A polyurethane bush limits the travel of a robot's elbow, and it needs something to sit on. The bush is 24 mm across and 14 mm long with an 11.5 mm bore. It stands on a machined face of an aluminium casting, round a reamed hole 12 mm in diameter and 35 mm deep.

The striker meets the bush from the side, from 2 mm above the face to the bush's end. In a slow overrun the drive pushes with 412 N m at 94 mm radius, so 4.4 kN. The bush must not creep off. A fitter must be able to change it by hand with the carrier left in place. Two per robot, 600 a year.

At worst the load acts at the bush's outer end, 14 mm above the face, so the pin is a short cantilever: 4,400 × 14 = 62 N m. At 11.97 mm diameter that is 62,000 / 168 = about 370 MPa, which calls for a strong steel. I turn it from 42CrMo4 bar.

The casting is softer, so length in the hole matters more there. With 34 mm engaged, the pressure peaks near 70 MPa at the mouth. The hole is 35 mm deep, so the pin never bottoms. It is bonded in with retaining compound.

The bush stretches over the shank and grips it. Above it, a head 14 mm across and 2 mm thick stops it from creeping off. The head is chamfered so that a new bush can be pushed on over it while the pin stays put. A 1 mm chamfer would leave the end 12 mm across, and the bush's 11.5 mm bore would land on the flat. So the chamfer is 1.5 mm, which brings the end down to 11 mm and leaves 0.5 mm of full rim. The bore still has to stretch by 22% to pass the head, so one bush should be pushed on by hand, wetted with soapy water, before the batch is turned. Overall length is 50 mm.

The model, in FreeCAD:

```python
"""Stop pin."""

import FreeCAD as App
import Part
from FreeCAD import Vector

LEAD = 0.6  # lead-in chamfers
FIT = 0.03  # comes off a spigot
ROOT_NEAR = 40
STOP_PIN_HOLE_D = 12
STOP_PIN_HOLE_END = ROOT_NEAR - 35
STOP_BUSH = 14
STOP_PIN_HEAD = (14, 2)
HEAD_CHAMFER = 1.5


def section(*corners):
    """The half section of a turned piece, to be revolved about z."""
    points = [Vector(r, 0, z) for r, z in corners]
    return Part.Face(Part.makePolygon(points + points[:1]))


def stop_pin_profile():
    r = (STOP_PIN_HOLE_D - FIT) / 2
    head = STOP_PIN_HEAD[0] / 2
    top = STOP_BUSH + STOP_PIN_HEAD[1]
    tip = STOP_PIN_HOLE_END - ROOT_NEAR + 1
    return (
        (0, tip),
        (r - LEAD, tip),
        (r, tip + LEAD),
        (r, STOP_BUSH),
        (head, STOP_BUSH),
        (head, top - HEAD_CHAMFER),
        (head - HEAD_CHAMFER, top),  # the end enters the bush's bore of 11.5
        (0, top),
    )


def make_stop_pin():
    """Carries a bush that stops the elbow; a new bush is pushed on over the head."""
    return section(*stop_pin_profile()).revolve(Vector(0, 0, 0), Vector(0, 0, 1), 360)


result = make_stop_pin()
Part.show(result)
```
